This plate closes the body of a micro racing quadcopter and carries its radio modules. Positions are from the plate's centre, with x toward the tail.
- Four M2.5 posts below, at x, y = ±13.25 mm.
- A receiver under the plate and a video transmitter on top, each on a 16 x 7 mm adhesive pad at the centre.
- The transmitter's supply plug, 4.4 x 3.5 mm, must pass down through the plate behind the pads.
- Camera at the nose: an upright board 13.8 mm wide and 1.2 mm thick (up to 10% more), front face at x = -17.8, standing 0.9 mm into the plate. Its 13.8 mm wide holder touches the underside just ahead of the board. Wires rise from behind the board.
- A 10 N knock on the lens puts about 5 N on the board's top edge.
- Antenna cable, 1.4 mm thick, along the centre line, turning up at x = 25.5. A 1.8 x 0.8 mm strap holds it at x = 20.2.
- 10,000 a year; keep it light.

So many close openings suit a progressive die, which cuts neighbours at separate stations. A compound die would make them all in a stroke, but the walls of its punch would be as thin as the plate's own strips, about 1.6 mm around the strap's slots, and 1 mm sheet this hard calls for over 2 mm. I choose 1 mm 7075-T6 because the strips left between openings are narrow and must not stay bent after a knock.

The nose is a fork. Its 11.4 mm gap lets the camera's wires rise, while each tine overlaps the holder by up to 1.2 mm. A slot 1.4 mm wide across both tines takes the board's upper corners, and still admits a board 1.32 mm thick. The slot's rear edge then backs the board against a knock on the lens.

A 7 mm spine matches the adhesive pads, with an open bay on each side to save mass. Behind it, a hatch 16 mm wide passes the supply plug. The tail runs out to x = 25.5, so the cable is supported up to its bend. Two slots of 2.7 x 1.1 mm, with a 1.6 mm web between them, take the strap. Ears 6.5 mm across surround the 2.7 mm screw holes.

CAD program (build123d, mm):

```python
"""Top plate."""

from build123d import *

PLATE_T = 1
POST_PITCH = 26.5
CORNER_R, TIP_R = 1, 0.5  # inside and outside corners
SCREW_HOLE = 2.7
EAR_D = 6.5
TOP_WAIST_Y, TOP_SHOULDER_Y = 11.3, 14
FORK_ROOT_X, FORK_TIP_X, FORK_MOUTH_W, FORK_R = -13.5, -20.2, 14, 40
FORK_W, FORK_FLARE_X = 11.4, -19  # the tines lie on the camera holder's shoulders
CAMERA_SLOT = (1.4, 15.2)  # across both tines, for the upper corners of the thickest camera board
TAIL_X, TAIL_D, TAIL_ROOT = 23.6, 3.8, (16, 12)
SPINE_W = 7  # under the transmitter
BAY_X, BAY_Y, BAY_WAIST_Y = 10.3, 9.6, 8.6
HATCH_X, HATCH_Y, HATCH_TIP_X = 12.5, 8, 17.6
HATCH_SHOULDER_X = 14.8
TIE_X, TIE_SLOT, TIE_WEB = 20.2, (2.7, 1.1), 1.6  # a slot each side of the antenna's cable
CAMERA_X = -17.8
CAMERA_BOARD = (1.2, 13.8, 13.8)  # thickness, width, height
POSTS = [(sx * POST_PITCH / 2, sy * POST_PITCH / 2) for sx, sy in ((1, 1), (-1, 1), (-1, -1), (1, -1))]


def corners_near(sketch, points):
    return [sketch.vertices().sort_by_distance((*p, 0))[0] for p in points]


ear, slot_x = POST_PITCH / 2, CAMERA_X + CAMERA_BOARD[0] / 2
with BuildPart() as plate:
    with BuildSketch() as outline:
        with BuildLine():
            Polyline((FORK_ROOT_X, 0), (FORK_ROOT_X, FORK_W / 2), (FORK_FLARE_X, FORK_W / 2), (FORK_TIP_X, FORK_MOUTH_W / 2))
            RadiusArc((FORK_TIP_X, FORK_MOUTH_W / 2), (-ear, TOP_SHOULDER_Y), FORK_R)
            ThreePointArc((-ear, TOP_SHOULDER_Y), (0, TOP_WAIST_Y), (ear, TOP_SHOULDER_Y))
            Polyline((ear, TOP_SHOULDER_Y), TAIL_ROOT, (TAIL_X + TAIL_D / 4, 0))
            mirror(about=Plane.XZ)
        make_face()
        with Locations(*POSTS):
            Circle(EAR_D / 2)
        with Locations((TAIL_X, 0)):
            Circle(TAIL_D / 2)
        with Locations((slot_x, 0)):
            SlotOverall(CAMERA_SLOT[1], CAMERA_SLOT[0], rotation=90, mode=Mode.SUBTRACT)
        necks = [(ear - EAR_D / 2, ear), (-ear + EAR_D / 2, ear), (-ear - EAR_D / 2, ear - 1), (ear + EAR_D / 2, ear - 1), (TAIL_X, TAIL_D / 2), (FORK_ROOT_X, FORK_W / 2)]
        tips = [(FORK_TIP_X, FORK_MOUTH_W / 2), *[(x, FORK_W / 2) for x in (FORK_FLARE_X, slot_x - CAMERA_SLOT[0] / 2, slot_x + CAMERA_SLOT[0] / 2)]]
        for corners, radius in ((necks, CORNER_R), (tips, TIP_R)):
            fillet(corners_near(outline, [(x, side * y) for x, y in corners for side in (1, -1)]), radius)
    extrude(amount=PLATE_T)
    with BuildSketch() as windows:  # a bay each side of the spine, and the hatch for the transmitter's leads
        with BuildLine():
            Polyline((-BAY_X, BAY_Y), (-BAY_X, SPINE_W / 2), (BAY_X, SPINE_W / 2), (BAY_X, BAY_Y))
            ThreePointArc((BAY_X, BAY_Y), (0, BAY_WAIST_Y), (-BAY_X, BAY_Y))
        make_face()
        mirror(about=Plane.XZ)
        Polygon((HATCH_X, HATCH_Y), (HATCH_X, -HATCH_Y), (HATCH_SHOULDER_X, -HATCH_Y), (HATCH_TIP_X, 0), (HATCH_SHOULDER_X, HATCH_Y), align=None)
        fillet(windows.vertices(), CORNER_R)
    extrude(amount=PLATE_T, mode=Mode.SUBTRACT)
    with BuildSketch():  # slots for the antenna's tie
        with Locations((TIE_X, 0)), GridLocations(0, TIE_WEB + TIE_SLOT[1], 1, 2):
            SlotOverall(*TIE_SLOT)
    extrude(amount=PLATE_T, mode=Mode.SUBTRACT)
    with Locations(*POSTS):
        Hole(SCREW_HOLE / 2)

result = plate.part
```
